Behind the driver's feet, the hinged cover over a truck's battery is open at its front, and a fixed upright wall has to close that opening against heels. The cover's inner faces are 382 mm each side of the centre and its top's underside is 201 mm above the deck, with 5 mm inside bends; it lifts about a hinge at its rear. The deck offers a strip 10 mm deep to stand on, from the cover's front edge to the battery's opening, and a kick may reach 1 kN at half height; 40 are needed a year.

The wall stays on the deck while the cover lifts away, so it must not touch it. At 752 x 199 mm it leaves 6 mm at each side, where a hinged cover can sway, and 2 mm at the top. Corners of 8 mm radius follow the cover's bends.

It stands only on its lower edge. A kick of 1 kN at 100 mm, spread over 200 mm of width, gives 100 N m on 1,200 mm³, or 83 MPa in 6 mm plate. Mild steel S235 takes that, and the 6 mm fit on the 10 mm strip with room for a seam.

The plate is laser cut, with no fold or hole, and welded to the deck.

CAD program (build123d, mm):

```python
"""Heel plate, drawn lying flat: x = 0 is the cover's centre, y is the height above the deck, and z runs through the thickness."""

from build123d import *

DECK_Z = 600
DECK_T = 10
DECK_TOP = DECK_Z + DECK_T
COVER_TOP = 815
HEEL_T = 6


def mirrored(*corners):
    """The corners of a right half, and those of the left half after them."""
    return [*corners, *((-x, *rest) for x, *rest in reversed(corners))]


def outline(*corners):
    with BuildSketch(mode=Mode.PRIVATE) as sketch:
        Polygon(*(c[:2] for c in corners), align=None)
        for x, y, *radius in corners:
            if radius:
                fillet(sketch.vertices().sort_by_distance((x, y, 0))[0], radius[0])
    return sketch.sketch


with BuildPart() as p:
    extrude(outline(*mirrored((376, 0), (376, COVER_TOP - DECK_TOP - 6, 8))), amount=HEEL_T)

result = p.part
```
